- Clamps the centre of a vacuum pump's diaphragm from the gas side. 12,000 a year.
- Datum: the head's axis and the diaphragm's clamped gas-side face.
- Stud: must be held for good and without a leak. Its head is 13 mm across and lies 1.1 to 2.6 mm above the datum, on a neck 8 mm square that runs down through the diaphragm.
- Diaphragm: free from about radius 18 mm. At the bottom of the stroke it slopes 17° up toward the gas side.
- Chamber ceiling at the top of the stroke: 3.9 mm above the datum out to radius 8, then sloping evenly to 1.65 mm at radius 19.35, and steeply down beyond.
- Any space left in the chamber limits the vacuum, so fill it closely. The disc must not touch while the rod rocks about 3° each way.
- Loads: 180 N of gas force and about 1 kN from the squeezed rubber (estimate), at 1,425 strokes a minute.

A screw through the disc would open a leak into the chamber. I die-cast the disc in A380 round the stud's head instead, so that the gas side is one closed skin. The square neck also keeps the stud from turning in the casting.

There is 1.1 mm of metal above the head and 1.1 mm below it. If all the load sheared the lower layer round the head, it would see 1,180 / (π × 13 × 1.1) = 26 MPa, which is low for this alloy.

The top follows the ceiling: 3.7 mm high out to radius 8, then a cone down to 1.4 mm at the rim. That leaves 0.2 mm in the middle and about 0.3 mm near the rim, where rocking moves the disc most.

The disc is 38 mm across. From about radius 16.5 its underside curves up on an 8 mm radius, so the diaphragm rolls on it and meets no edge. It is cast to size and tumbled, with no machining.

The model, in build123d:

```python
"""Clamping disc. Cast round the stud's head, with a closed skin toward the gas."""

from build123d import *

THROW = 2.5  # half the diaphragm's stroke
CLAMPED_T = 1
BEND_IN, BEND_OUT, ROLL = 18, 26.2, 8  # the diaphragm's two bends, and the radius of the metal that it rolls on there
DISC_D, DISC_EDGE, DISC_FLAT, DISC_T = 38, 1.4, 16, 3.7
NECK = 8
STUD_L = 11.5
STUD_BLANK = 5.35
RUN_OUT = 1.5
ANCHOR_D, ANCHOR_FROM, ANCHOR_TO = 13, 1.1, 2.6  # the stud's head, inside the clamping disc
SUPPORT_T = 7
NECK_L = CLAMPED_T + SUPPORT_T
CUT = Mode.SUBTRACT


def outline(points, mode=Mode.ADD):
    """A polygon in the open sketch; a third number rounds that corner."""
    with BuildSketch() as s:
        with BuildLine():
            Polyline([p[:2] for p in points], close=True)
        make_face()
        for p in points:
            if len(p) > 2 and p[2]:
                fillet(s.vertices().sort_by_distance((*p[:2], 0))[0], p[2])
    face = s.face()
    add(face if face.normal_at().Z > 0 else -face, mode=mode)


def turned(points, mode=Mode.ADD):
    """An (r, z) outline, revolved about z in the open part."""
    with BuildSketch(Plane.XZ) as s:
        outline(points)
    revolve(s.sketch, Axis.Z, mode=mode)


def make_stud():
    """The stud that the disc is cast round. Cut from the disc, it leaves the room for its head and square neck."""
    tip, r = -NECK_L - STUD_L, STUD_BLANK / 2
    with BuildPart() as p:
        turned([(0, ANCHOR_TO), (ANCHOR_D / 2, ANCHOR_TO), (ANCHOR_D / 2, ANCHOR_FROM), (r + 1, ANCHOR_FROM), (r + 1, -NECK_L), (r, -NECK_L, 0.3),
                (r, -NECK_L - RUN_OUT), (3, -NECK_L - RUN_OUT), (3, tip), (0, tip)])
        with BuildSketch(Plane.XY.offset(-NECK_L)):
            RectangleRounded(NECK, NECK, 1)
        extrude(amount=NECK_L + ANCHOR_FROM)
    return p.part


def disc_outline():
    """The underside rises to the rim on a radius, so that the diaphragm meets no edge."""
    r, bend = DISC_D / 2, BEND_IN - 0.3
    return [(0, 0), (bend, 0, ROLL), (r, (r - bend) * THROW / (BEND_OUT - BEND_IN)), (r - 0.05, DISC_EDGE, 0.4), (DISC_FLAT / 2, DISC_T), (0, DISC_T)]


with BuildPart() as p:
    turned(disc_outline())
    add(make_stud(), mode=CUT)

result = p.part
```
